Please design the left cheek of the elbow, which carries the elbow reducer's torque into the link arm: 160 N m at peak. 500 a year.

Origin: elbow axis, mid-plane; x forward, z up the arm, y outward.

- Link arm: flat face at y = 53, from z = −243 up to a hollow of radius 92 round the elbow axis. M8 threads at (x, z) = (31, −128), (−45, −133), (21, −212), (−48, −212); a 6 mm dowel at (27, −172) and a 6 mm diamond pin at (−50, −172).
- Reducer: its 86 mm body stands out of the elbow housing to y = 71, its output to 74. The output has a 60 mm pilot and eight M8 on a 42 mm circle.
- Cover: bears on a flat at y = 88, with seven M4: four at radius 57.5, 60° apart from the x axis up, two at (±49, −60) and the lowest at 116. The whole pattern is then turned 8° about the elbow axis, its lower end backward.
- Service: two clamp screws and an inspection hole in the turning housing lie at radius 64 and must be reached from outside. So must the M4 screw on the elbow axis that holds the reducer's input to its motor, behind the output's 20 mm bore.
- An M6 gauge cartridge at (1, −80) feels a mark on the housing.

Under the cover it is dry; the edges are wiped daily.

The cheek has to swallow the reducer, so it is a thick shell rather than a plate: a sand casting in A356, milled from both sides.

An 89 mm bore clears the reducer's body by 1.5 mm all round. It ends in a 60 mm pilot, 2 mm deep, which centres the output. Behind it 14 mm of metal stays under the eight M8 screws. At 160 N m each carries 160 / 0.021 / 8, about 950 N.

The screws to the link arm sit in 20 mm counterbores with washers. The dowel and the diamond pin, 77 mm apart, fix the cheek's place. If the screws slipped, each would see 160 / 0.077 = 2.1 kN.

The clamp screws and the inspection hole share one radius, so a single M12 hole at radius 64 serves all three as the elbow turns, and a plug closes it. It and the gauge's M6 thread start from milled spots in a pocket 24 mm deep. A second plugged M12 hole, on the elbow axis, reaches the input's M4 screw. The pocket outside and a channel in the inner face save weight.

The rims of the four 20 mm counterbores lie outside the cover, where a wiping hand would be cut on an edge left as milled. So every outside milled edge is broken by 0.5 mm, by hand, after milling and before painting; the drawing asks for it on each cheek. The lower two rims climb about 5 mm across their 20 mm, and the skin of a sand casting varies by more than the 0.5 mm. A countersink would bevel them unevenly, while a hand-held deburring tool follows the real edge. The model shows these edges unbroken.

The model, in build123d:

```python
"""Drive cheek, on the left of the elbow.

The origin lies on the mid-plane, 455 mm below the elbow axis, which is called A3 here.
Side 1 is this cheek; side -1 is the cable cheek on the right, which isn't built here.
"""

import math
from bisect import bisect
from collections import namedtuple
from functools import cache
from build123d import *

LINK_LENGTH = 455
X, Y, Z = Vector(1, 0, 0), Vector(0, 1, 0), Vector(0, 0, 1)
ELBOW = Vector(0, 0, LINK_LENGTH)  # A3 in the link arm
STOCK = 2  # on cast faces that are machined
DRAFT = 1.5
CHAMFER = 0.4


def arc(centre, radius, first, last, count):
    """Points of an outline along a circle."""
    turns = [math.radians(first + (last - first) * k / (count - 1)) for k in range(count)]
    return tuple((centre[0] + radius * math.cos(t), centre[1] + radius * math.sin(t)) for t in turns)


LINK_SIDE = (*arc((0, 0), 84, 170, 380, 8), (65, 70), (50, 115), (42, 165), (40, 215), (43, 265), (50, 315), (60, 365), (69, 420), *arc((0, LINK_LENGTH), 71, 5, 175, 6), (-70, 410), (-65, 340), (-64, 270), (-64, 200), (-66, 130), (-73, 68))
LINK_HALF = ((-90, 58.5), (0, 58.5), (80, 58.5), (125, 56), (188, 56), (212, 58), (250, 66.5), (290, 79), (328, 89), (345, 90), (530, 90))  # half width along the link
CHEEK_IN, CHEEK_OUT, CHEEK_FOOT = 53, 88, 212  # the right cheek is screwed on like the left one
EGG_TURN = 8
EGG = (*arc((0, 0), 65, 0, 180, 7), (-62, -35), (-53, -72), (-38, -103), (-20, -119), (0, -124), (20, -119), (38, -103), (53, -72), (62, -35))
PITCH = {2.5: 0.45, 3: 0.5, 4: 0.7, 5: 0.8, 6: 1, 8: 1.25, 10: 1.5, 12: 1, 16: 1, 20: 1}
CLEARANCE = {2.5: 2.9, 3: 3.4, 4: 4.5, 5: 5.5, 6: 6.6, 8: 9, 10: 11}
WASHER = {4: (4.3, 8, 0.5), 5: (5.3, 10, 1), 8: (8.4, 16, 1.6), 10: (10.5, 20, 2)}  # ISO 7089; M4: DIN 6798 A
SLIDE = 0.02
PLUG_M, PLUG_LONG = 12, 8
CLAMP_SIZE = (64, 8)
CLAMP_HOLES = ((-27.5, 0), (27.5, 0))
CLAMP_EAR = 17
GAUGE_M = 6
GAUGE_LONG = 8
Gear = namedtuple("Gear", "od flange body length pcd count m out out_pcd out_count out_m bore spline shaft pilot proud")
GEAR_25 = Gear(107, 11, 86, 40, 96, 10, 5, 60, 42, 8, 8, 20, 63.5, 11, 78, 3)


def seat(at, way, across=None):
    """A place whose z points along a way."""
    return Location(Plane(Vector(at), x_dir=(Z if abs(way.X) > 0.9 else X) if across is None else across, z_dir=way))


Bolts = namedtuple("Bolts", "spots way m length grip")  # spots: where the threads begin; way: toward the heads


def pattern(place, points, m, length, grip, z=0, side=1):
    return Bolts([(place * Pos(x, y, z)).position for x, y in points], place.z_axis.direction * side, m, length, grip)


def circle(pcd, count, start=0):
    return arc((0, 0), pcd / 2, start, start + 360, count + 1)[:-1]


def side_bolts(points, y, m, length, grip, place=Location()):
    """Screws along y, from points (x, z)."""
    return Bolts([(place * Pos(x, y, z)).position for x, z in points], Y * math.copysign(1, y), m, length, grip)


def out_circle(gear):
    return circle(gear.out_pcd, gear.out_count, 180 / gear.out_count)


WEB_OUT = 34
A3_GEAR = seat(Y * WEB_OUT, Y)
A3_FACE = WEB_OUT + GEAR_25.length
A3_JOURNAL_Y, A3_JOURNAL_FLANGE, A3_JOURNAL_PILOT, A3_JOURNAL_PCD = -63, 102, 86, 94
A3_OUT_BOLTS = pattern(Pos(ELBOW) * A3_GEAR, out_circle(GEAR_25), 8, 25, CHEEK_OUT - A3_FACE, GEAR_25.length)
A3_JOURNAL_BOLTS = pattern(seat(ELBOW + Y * A3_JOURNAL_Y, -Y), circle(A3_JOURNAL_PCD, 6), 4, 12, 4)
CHEEK_UPPER, CHEEK_LOWER, CHEEK_DOWELS = ((31, 327), (-45, 322)), ((21, 243), (-48, 243)), ((27, 283), (-50, 283))
CHEEK_BOLTS = {side: (side_bolts(CHEEK_UPPER, side * CHEEK_IN, 8, 35, 22.6), side_bolts(CHEEK_LOWER, side * CHEEK_IN, 8, 20, 7.6)) for side in (1, -1)}
CHEEK_CLAMP = seat((-12, A3_JOURNAL_Y, 376), -Y)
CHEEK_SLOT = 1  # the cable cheek is centred by its journal in the A3 bearing, and only clocked by one dowel in a slot
CHEEK_CLAMP_BOLTS = pattern(CHEEK_CLAMP, CLAMP_HOLES, 4, 25, CLAMP_EAR)
EGG_AT = Pos(ELBOW) * Rot(0, EGG_TURN, 0)
EGG_HOLES = (*arc((0, 0), 57.5, 0, 180, 4), (-49, -60), (0, -116), (49, -60))
EGG_BOLTS = {side: side_bolts(EGG_HOLES, side * CHEEK_OUT, 4, 12, 5.3, EGG_AT) for side in (1, -1)}
CHEEK_SEAT = 62  # spot faces in the drive cheek's pocket
A3_GAUGE = Vector(1, 0, -80)  # from the axis, with the arm square to the link arm
BRACKET_R = 64


def ease(table, at):
    """The row of a table at a place, on a curve that never overshoots its rows."""
    at = min(max(at, table[0][0]), table[-1][0])
    k = min(bisect([row[0] for row in table], at), len(table) - 1) - 1
    rates = [[(v - u) / (b[0] - a[0]) for u, v in zip(a, b)] for a, b in zip(table, table[1:])]
    slopes = [rates[0], *([2 * p * q / (p + q) if p * q > 0 else 0 for p, q in zip(a, b)] for a, b in zip(rates, rates[1:])), rates[-1]]
    step = table[k + 1][0] - table[k][0]
    t = (at - table[k][0]) / step
    return [(1 + 2 * t) * (1 - t) ** 2 * a + t * (1 - t) ** 2 * step * p + t * t * (3 - 2 * t) * b + t * t * (t - 1) * step * q for a, b, p, q in zip(table[k], table[k + 1], slopes[k], slopes[k + 1])]


def blend(at, first, last):
    """0 at first, 1 at last, level at both."""
    t = min(max((at - first) / (last - first), 0), 1)
    return t * t * (3 - 2 * t)


def loop(points):
    return Wire([Edge.make_spline([Vector(p) for p in points], periodic=True, parameters=list(range(len(points) + 1)))])


@cache
def stations(outline, count=56):
    """Even points (x, z) round an anticlockwise side outline, each with its inward normal."""
    curve = Edge.make_spline([Vector(p) for p in outline], periodic=True)
    return [(curve @ (k / count), Z.cross(curve % (k / count))) for k in range(count)]


def cushion(outline, middle, height, edge, foot=0, inset=0, crown=0, both=False, rings=20):
    """A side outline that rises with draft from y = foot, through a round edge, to the surface y = height(x, z)."""
    steps = (0, 0.03, 0.09, 0.18, 0.3, 0.43, 0.56, 0.68, 0.78, 0.86, 0.92, 0.965)
    flank, top = [[] for _ in range(len(steps) + 6)], [[] for _ in range(rings + 1)]
    rises = [height(*tuple(p + n * (inset + 1))[:2]) - foot for p, n in stations(outline)]
    for (p, n), rise in zip(stations(outline), rises):
        p, r, bulge = p + n * inset, edge * rise / max(rises), crown * rise / max(rises)
        lean = (rise - r) * math.tan(math.radians(DRAFT))
        for k, ring in enumerate(flank[-6:]):
            q = p + n * (lean + bulge + r * (1 - math.cos(k * math.pi / 10)) + r * k / 100)
            ring.append(Vector(q.X, height(q.X, q.Y) - r * (1 - math.sin(k * math.pi / 10)), q.Y))
        for t, ring in zip(steps, flank):
            s = p + n * (lean * t + bulge * t * t)
            ring.append(Vector(s.X, foot + (flank[-6][-1].Y - foot) * t, s.Y))
        for k, ring in enumerate(top):
            s = q + (Vector(middle) - q) * 0.98 * k / rings
            ring.append(Vector(s.X, height(*middle) if k == rings else height(s.X, s.Y), s.Y))
    level = max(abs(v.Y - top[-1][0].Y) for ring in top for v in ring) < 1e-6
    faces = []
    for side in (1, -1) if both else (1,):
        bands = [[loop([(v.X, side * v.Y, v.Z) for v in ring]) for ring in band] for band in ([flank] if level else [flank, top])]
        faces += [*(face for band in bands for face in Shell.make_loft(band).faces()), Face(bands[-1][-1])]
    return Solid(Shell(faces if both else [*faces, Face(loop(flank[0]))])).fix()


def block(x, y, z):
    """A box between two x, two y and two z."""
    return Solid.make_box(*(abs(b - a) for a, b in (x, y, z)), Plane((min(x), min(y), min(z))))


def rod(at, way, d, first, last, taper=0):
    """A cylinder along a way through a point; with a taper it narrows from first to last."""
    plane = Plane(Vector(at) + way * first, z_dir=way * (last - first))
    high = abs(last - first)
    return Solid.make_cone(d / 2, d / 2 - high * math.tan(math.radians(taper)), high, plane) if taper else Solid.make_cylinder(d / 2, high, plane)


def prism(corners, half, radius=0):
    """An anticlockwise side polygon drawn out to both sides of y = 0, with draft."""
    face = Face(Wire.make_polygon([corner[:2] for corner in corners]))
    for x, z, r in ((*corner, radius)[:3] for corner in corners):
        if r:
            face = face.fillet_2d(r, [face.vertices().sort_by_distance((x, z, 0))[0]])
    right = Solid.extrude_taper(face, Z * half, DRAFT)
    return one(right.fuse(right.mirror(Plane.XY))).rotate(Axis.X, 90)


def bounds(y, x=(-500, 500), z=(-500, 700)):
    """A drafted box whose sides have these places at that distance from y = 0."""
    (back, front), (low, high) = ([end + side * y * math.tan(math.radians(DRAFT)) for end, side in zip(ends, (-1, 1))] for ends in (x, z))
    return prism(((back, low), (front, low), (front, high), (back, high)), 200)


def one(shape):
    """The main solid of a boolean's result."""
    return max(shape.solids(), key=lambda solid: solid.volume)


def beyond(side, y, x=(-400, 400), z=(-400, 650)):
    return block(x, (side * y, side * 190), z)


def link_height(x, z):
    return ease(LINK_HALF, z)[1] - 3 * (max(abs(x + 10) - 8, 0) / 42) ** 2 * blend(z, 60, 140) * blend(z, 370, 310)


@cache
def link_skin():
    """Drum, waist and fork in one; the link arm and its two cheeks are cut from it."""
    return cushion(LINK_SIDE, (-10, 150), link_height, 8, crown=2.5, both=True, rings=32)


Cut = namedtuple("Cut", "kind spots way d depth more", defaults=(0,))  # spots: the mouths; way: out of the metal


def tapped(bolts, through=0):
    """The threads of a set of screws; more is the depth of the tap drill."""
    pitch = PITCH[bolts.m]
    depth = through + 2 * pitch if through else round(bolts.length - bolts.grip + 2 * pitch, 1)
    return Cut("tap", bolts.spots, bolts.way, bolts.m, depth, depth + 2 * pitch)


def cleared(bolts, washer=0):
    return Cut("drill", [p + bolts.way * (bolts.grip - washer) for p in bolts.spots], bolts.way, CLEARANCE[bolts.m], bolts.grip - washer + 0.5)


def sunk(bolts, d, depth, washer=0):
    return Cut("sink", [p + bolts.way * (bolts.grip - washer + depth) for p in bolts.spots], bolts.way, d, depth)


def bored(at, way, d, mouth, floor, cored, fit=True):
    """A bore from mouth to floor, measured along the way from a point; more is the hole that is there before. A fit has a lead-in."""
    return Cut("fit" if fit else "bore", [Vector(at) + way * mouth], way, d, mouth - floor, cored)


def gauge_thread(point, way, through):
    return tapped(Bolts([point], way, GAUGE_M, GAUGE_LONG, 0), through)


def machine(cuts):
    """Takes holes, threads and bores out of the part that is being built."""
    tools = []
    for cut in cuts:
        for spot in cut.spots:
            steps = [(cut.d / 2, 0), (cut.d / 2, -cut.depth)]
            if cut.kind == "fit":
                steps = [(cut.d / 2 + 2 * CHAMFER, CHAMFER), (cut.d / 2, -CHAMFER), steps[1]]
            if cut.kind == "vee":
                steps = [(cut.d / 2 + 1, 1), (0.1, 0.1 - cut.depth)]
            if cut.kind == "tap":
                steps += [((cut.d - PITCH[cut.d]) / 2, -depth) for depth in (cut.depth, cut.more)]
            profile = Face(Wire.make_polygon([(r, 0, z) for r, z in [(0, steps[0][1]), *steps, (0, steps[-1][1])]]))
            tools.append(Solid.revolve(profile, 360, Axis.Z).moved(seat(spot, cut.way) * Rot(0, 0, 17)))
    add(tools, mode=Mode.SUBTRACT)


def tray(place, size, radius, high, taper=0):
    """A block with round upright corners that stands on a place; with a taper it narrows upward."""
    face = Face.make_rect(*size)
    face = face.fillet_2d(radius, face.vertices())
    return (Solid.extrude_taper(face, Z * high, taper) if taper else Solid.extrude(face, Z * high)).moved(place)


def dowel_holes(side, way):
    return Cut("ream", [Vector(x, side * CHEEK_IN, z) for x, z in CHEEK_DOWELS[:2 if side > 0 else 1]], Y * side * way, 6, 8.5 - way / 2)


def egg_pocket(floor, inset):
    return cushion(EGG, (0, 0), lambda x, z: -floor, 3, foot=-CHEEK_OUT - 4, inset=inset).moved(EGG_AT * Rot(0, 0, 180))


@cache
def cheek_halves(side):
    """The cheek, and the rooms in its inner face. The right one has a cable way into its pocket; the left one is only lightened"""
    top = 357 if side < 0 else 330
    rows = ((260, 50, 62), (290, 50, 70), (top - 20, 50, 76), (top, 62, 78) if side < 0 else (top, 50, 76))
    channel = Solid.make_loft([Wire.make_polygon([(-31, near, z + end), (7, near, z + end), (6, far, z), (-30, far, z)]) for (z, near, far), end in zip(rows, (-1, 0, 0, 1))], ruled=True)
    pocket = egg_pocket(-A3_JOURNAL_Y + STOCK, 13.5) if side < 0 else tray(EGG_AT * seat((0, CHEEK_OUT + 4, -73), -Y), (56, 44), 18, CHEEK_OUT + 4 - CHEEK_SEAT - STOCK, 3)
    blank = one(link_skin() & one(beyond(1, CHEEK_IN - STOCK) & bounds(CHEEK_IN, z=(CHEEK_FOOT - STOCK, 600))))
    hub = rod(ELBOW, Y, A3_JOURNAL_PILOT - 2 * STOCK, 50, 70, 2) if side < 0 else rod(ELBOW, Y, GEAR_25.body - 1, 50, A3_FACE - 2 - STOCK, 2)
    return [solid if side > 0 else solid.mirror(Plane.XZ) for solid in (one(blank - pocket), channel, hub)]


CLAMP_POCKET = (CHEEK_CLAMP, (CLAMP_SIZE[0] + 1, CLAMP_SIZE[1] + 2), 4, CHEEK_OUT + A3_JOURNAL_Y)
ACCESS_AT, A3_GAUGE_AT = EGG_AT * seat((0, CHEEK_SEAT, -BRACKET_R), Y), seat(ELBOW + A3_GAUGE + Y * CHEEK_SEAT, Y)


def cheek_cuts(side):
    cuts = [cut for bolts in CHEEK_BOLTS[side] for cut in (sunk(bolts, 20, 16, WASHER[8][2]), cleared(bolts, WASHER[8][2]))] + [tapped(EGG_BOLTS[side])]
    if side > 0:
        return cuts + [bored(ELBOW, -Y, GEAR_25.body + 3, -CHEEK_IN, 2 - A3_FACE, 0, fit=False), bored(ELBOW, -Y, GEAR_25.out, 2 - A3_FACE, -A3_FACE, 0), cleared(A3_OUT_BOLTS),
                       Cut("tap", [ELBOW + Y * CHEEK_OUT], Y, PLUG_M, 16, 18), dowel_holes(side, -1),
                       *(Cut("sink", [place.position + Y * (STOCK + 1)], Y, d, STOCK + 1) for place, d in ((ACCESS_AT, 19), (A3_GAUGE_AT, 13))),
                       tapped(pattern(ACCESS_AT, [(0, 0)], PLUG_M, PLUG_LONG, 0), CHEEK_SEAT - CHEEK_IN), gauge_thread(A3_GAUGE_AT.position, Y, CHEEK_SEAT - CHEEK_IN)]
    return cuts + [bored(ELBOW, -Y, A3_JOURNAL_FLANGE + 3, CHEEK_OUT, -A3_JOURNAL_Y, 80, fit=False), bored(ELBOW, -Y, A3_JOURNAL_PILOT, -A3_JOURNAL_Y, CHEEK_IN - 0.5, 80),
                   tapped(A3_JOURNAL_BOLTS, through=10), tapped(CHEEK_CLAMP_BOLTS, through=10)]


side = 1

blank, *rooms = cheek_halves(side)
with BuildPart() as part:
    add(blank)
    add(rooms, mode=Mode.SUBTRACT)
    add(block((-200, 200), (side * CHEEK_IN, side * CHEEK_OUT), (CHEEK_FOOT + 0.6, 600)), mode=Mode.INTERSECT)
    if side < 0:
        add(tray(*CLAMP_POCKET), mode=Mode.SUBTRACT)
        slot = dowel_holes(side, -1)
        with BuildSketch(Plane(slot.spots[0], x_dir=Z, z_dir=slot.way)):
            SlotOverall(slot.d + CHEEK_SLOT, slot.d + SLIDE)
        extrude(amount=-slot.depth, mode=Mode.SUBTRACT)
    machine(cheek_cuts(side))  # the outside milled edges are then broken by 0.5 by hand, which isn't drawn

result = part.part
```
